A driverless truck carries its computer in a small cabinet behind a tube frame. Design its main body: the mounting wall, the floor and the near side. The far side is a separate 2 mm sheet; door and lid are separate too.

Datum: the mounting wall's outer face, at floor level, on the centreline. y is across, z up, depth rearward.

- Two crossbars have M6 threads at y = ±68, z = 25 and 330.
- Units on the wall, screwed with M4 at y = 0: converter at z = 45 and 129, radio at 144 and 218, computer at 233 and 387. The computer is 120 mm wide; together they weigh 2.3 kg.
- A filter fan on the near side needs a 62 mm opening and four M4 screws on a 60 mm square.
- Leads come up through the floor, and two through the near side.
- The truck's tiller swings past: stay within 170 mm width and 190 mm depth.

Indoors, up to 40 °C, 150 a year.

Three walls from one blank save two seams. The shell is laser-cut from 2 mm DC01 and folded twice: near side and floor both turn up from the mounting wall. A 6 mm relief at their shared corner lets the two bends run out freely. It carries on along the whole edge between floor and near side, so a gap of about 5.7 mm stays open there over the full 180 mm depth. The cabinet is vented and stays indoors, so this edge needs no seal. The far sheet is welded to the open edge.

With that sheet on, the body is 160 mm wide, 180 mm deep and 413 mm high. That leaves 5 mm each side for door and lid to lap over it within the tiller's limit, and takes the 120 mm computer with room for leads beside it.

Four 6.6 mm holes meet the crossbars. The sheet is too thin for M4 threads, so 5.4 mm holes take clinch nuts: six on the wall, eight on the near side for fan, door and lid.

The fan's 62 mm opening sits low. Five upright slots, 120 x 4 mm, let air through higher up on the same side. Two 40 mm holes in the floor and two 20 mm holes in the side take grommets. It is painted grey after welding.

The model, in CadQuery:

```python
"""Cabinet shell."""

import cadquery as cq

SIDES = (-1, 1)  # near, far
CLEAR = {3: 3.4, 4: 4.5, 5: 5.5, 6: 6.6, 8: 9, 10: 11, 12: 13.5, 14: 15}
CLINCH = {4: (5.4, 7.9)}
CROSSBAR_Z = (915, 1115, 1420)
CROSSBAR_HOLES = (35, 68)
BOX = (180, 160, 413)
BOX_Z = 1090
BOX_T = 2
BOX_R = 2
BOX_LID_H = 62
FAN_AT, FAN_HOLE, FAN_SCREWS, BOX_PORTS, GROMMET_D = (80, 150), 62, 60, [(62, 52), (106, 52)], 20
BOX_VENT_AT, BOX_SLOT, BOX_SLOT_PITCH, BOX_SLOTS = (100, 275), (120, 4), 20, 5
COMPUTER_AT, COMPUTER = (0, 310), (120, 140, 60)
CONVERTER_AT, CONVERTER = (0, 87), (110, 70, 35)
RADIO_AT, RADIO = (0, 181), (100, 60, 26)
EAR = 14


def corners_of(length, width):
    return [(a * length / 2, b * width / 2) for a in SIDES for b in SIDES]


def strip(plane, length, height):
    """The section of a bent sheet with its outer corner at the plane's origin and a leg along each axis."""
    bend = BOX_T + BOX_R
    return (
        plane.moveTo(length, 0)
        .lineTo(bend, 0)
        .tangentArcPoint((0, bend), relative=False)
        .lineTo(0, height)
        .lineTo(BOX_T, height)
        .lineTo(BOX_T, bend)
        .tangentArcPoint((bend, BOX_T), relative=False)
        .lineTo(length, BOX_T)
        .close()
    )


def ears_of(at, size):
    """Where a wall unit's two screws are."""
    return [(at[0], at[1] + s * (size[1] + EAR) / 2) for s in SIDES]


BOX_MOUNTS = [(s * CROSSBAR_HOLES[1], z - BOX_Z) for s in SIDES for z in CROSSBAR_Z[1:]]
BOX_UNITS = [(COMPUTER_AT, COMPUTER), (CONVERTER_AT, CONVERTER), (RADIO_AT, RADIO)]
BOX_UNIT_SCREWS = [ear for at, size in BOX_UNITS for ear in ears_of(at, size)]
DOOR_H = BOX[2] + BOX_T - BOX_LID_H - 1
DOOR_SCREWS, BOX_LID_SCREWS = [(BOX[0] - 12, z) for z in (40, DOOR_H - 40)], [(x, BOX[2] - 30) for x in (30, BOX[0] - 30)]
FAN_HOLES = [(FAN_AT[0] + x, FAN_AT[1] + z) for x, z in corners_of(FAN_SCREWS, FAN_SCREWS)]
BOX_WAYS, BOX_WAY_D = [(80, -38), (80, 38)], 40


def cabinet_vents(plane):
    return plane.center(*BOX_VENT_AT).rarray(BOX_SLOT_PITCH, 1, BOX_SLOTS, 1).slot2D(*BOX_SLOT, 90)


def make_cabinet_shell():
    deep, wide, high = BOX
    seam, relief = wide / 2 - BOX_T, BOX_T + BOX_R + 2

    walls = strip(cq.Workplane("XY", origin=(0, -wide / 2, relief)), deep, seam + wide / 2).extrude(high - relief)
    floor = strip(cq.Workplane("XZ", origin=(0, seam, 0)), deep, relief + 10).extrude(seam + wide / 2 - relief)

    back_holes = (
        cq.Workplane("YZ")
        .pushPoints(BOX_MOUNTS)
        .circle(CLEAR[6] / 2)
        .extrude(BOX_T)
        .pushPoints(BOX_UNIT_SCREWS)
        .circle(CLINCH[4][0] / 2)
        .extrude(BOX_T)
    )
    ways = cq.Workplane("XY").pushPoints(BOX_WAYS).circle(BOX_WAY_D / 2).extrude(BOX_T)

    near = cq.Workplane("XZ", origin=(0, -wide / 2, 0))
    near_holes = (
        near.pushPoints([FAN_AT])
        .circle(FAN_HOLE / 2)
        .pushPoints(FAN_HOLES + DOOR_SCREWS + BOX_LID_SCREWS)
        .circle(CLINCH[4][0] / 2)
        .pushPoints(BOX_PORTS)
        .circle(GROMMET_D / 2)
        .extrude(-BOX_T)
    )
    vents = cabinet_vents(cq.Workplane("XZ", origin=(0, -wide / 2, 0))).extrude(-BOX_T)

    return walls.union(floor).cut(back_holes).cut(ways).cut(near_holes).cut(vents)


result = make_cabinet_shell()
```
